Two springs centre a sliding hand grip on its shaft. Each needs a washer to press on, and this washer is handed over between two supports thousands of times a day.

- The shaft is 17 mm in diameter; the grip's tube round it has a 26 mm bore.
- The spring is 22 mm outside and 19.4 mm inside, and presses with up to 18 N.
- On the other side the washer lies on a rib of the tube, bored to 22.6 mm, and on a ring on the shaft, 22 mm across. Both faces are level when the grip is centred.
- Off centre, only one of the two supports it, over 19 mm of travel. It must slide without tilting or jamming.

There is a little grease and hand moisture. 400 a year.

The washer has to reach both supports at once, so it nearly fills the space between shaft and tube. At 25.6 mm outside it overlaps the rib by 1.5 mm all round. At 17.4 mm inside it overlaps the shaft's ring by 2.3 mm, a little less where edges are broken. It has 0.2 mm of play at either edge, enough to slide.

I make it 1.5 mm thick. The spring presses close to the edges of both supports, so 18 N hardly bends it.

Stainless 304 needs no coating, which would wear off where the washer slides. It is laser cut from sheet, as the outline is all there is to make. Tumbling then takes off the burr, which would otherwise score the shaft and the tube. The washer is the same on both faces and cannot be fitted wrongly.

CAD program (build123d, mm):

```python
"""Centring washer."""

import math
from dataclasses import dataclass
from build123d import *

def tan(a):
    return math.tan(math.radians(a))


@dataclass
class Turned:
    """A round piece along z from start. A step is (diameter, end) or, for a cone, (diameter, diameter, end)."""

    start: float
    outside: list
    inside: list = ()
    edge: float = 0.5

    @property
    def end(self):
        return self.outside[-1][-1]

    def line(self, steps, side):
        """The (r, z) corners of the outside (side 1) or the bore (-1), with the square edges chamfered."""
        points, z = [], self.start
        for k, step in enumerate(steps):
            r0, r1, z1 = step[0] / 2, step[-2] / 2, step[-1]
            rise = side * (r0 - steps[k - 1][-2] / 2) if k else math.inf
            fall = side * (r1 - steps[k + 1][0] / 2) if k + 1 < len(steps) else math.inf
            c0, c1 = (min(self.edge, max(h, 0)) if r0 else 0 for h in (rise, fall))
            slope = (r1 - r0) / (z1 - z)
            points += [(r0 - side * c0, z), (r0 + slope * c0, z + c0), (r1 - slope * c1, z1 - c1), (r1 - side * c1, z1)]
            z = z1
        return [p for k, p in enumerate(points) if k == 0 or math.dist(p, points[k - 1]) > 1e-6]

    def section(self):
        bore = self.line(self.inside or [(0, self.end)], -1)
        return Face(Wire.make_polygon([(r, 0, z) for r, z in self.line(self.outside, 1) + bore[::-1]]))


def drill(*patterns):
    """Cuts the holes in the piece that is being built; blind ones end in the drill's point."""
    tools = []
    for h in patterns:
        mouth = [(h.sink[0] / 2, 1), (h.sink[0] / 2, -h.sink[1]), (h.d / 2, -h.sink[1])] if h.sink else [(h.d / 2, 1)]
        side = [(0, 1), *mouth, (h.d / 2, -h.depth)]
        if h.kind in ("tap", "ream") and not h.through:
            side += [(h.core[0] / 2, -h.depth), (h.core[0] / 2, -h.core[1])]
        r, z = side[-1]
        side.append((0, z if h.through or h.kind == "flat" else z - r * tan(20)))
        tool = Solid.revolve(Face(Wire.make_polygon([(r, 0, z) for r, z in side])), 360, Axis.Z)
        tools += [tool.moved(place) for place in h.places()]
    if tools:
        add(tools, mode=Mode.SUBTRACT)


CENTRING_WASHER = (17.4, 25.6, 1.5)


def turned(shape, *holes):
    with BuildPart() as part:
        revolve(shape.section(), Axis.Z)
        drill(*holes)
    return part.part


def make_ring(bore, d, width, edge=0):
    return turned(Turned(0, [(d, width)], [(bore, width)], edge))


result = make_ring(*CENTRING_WASHER)
```
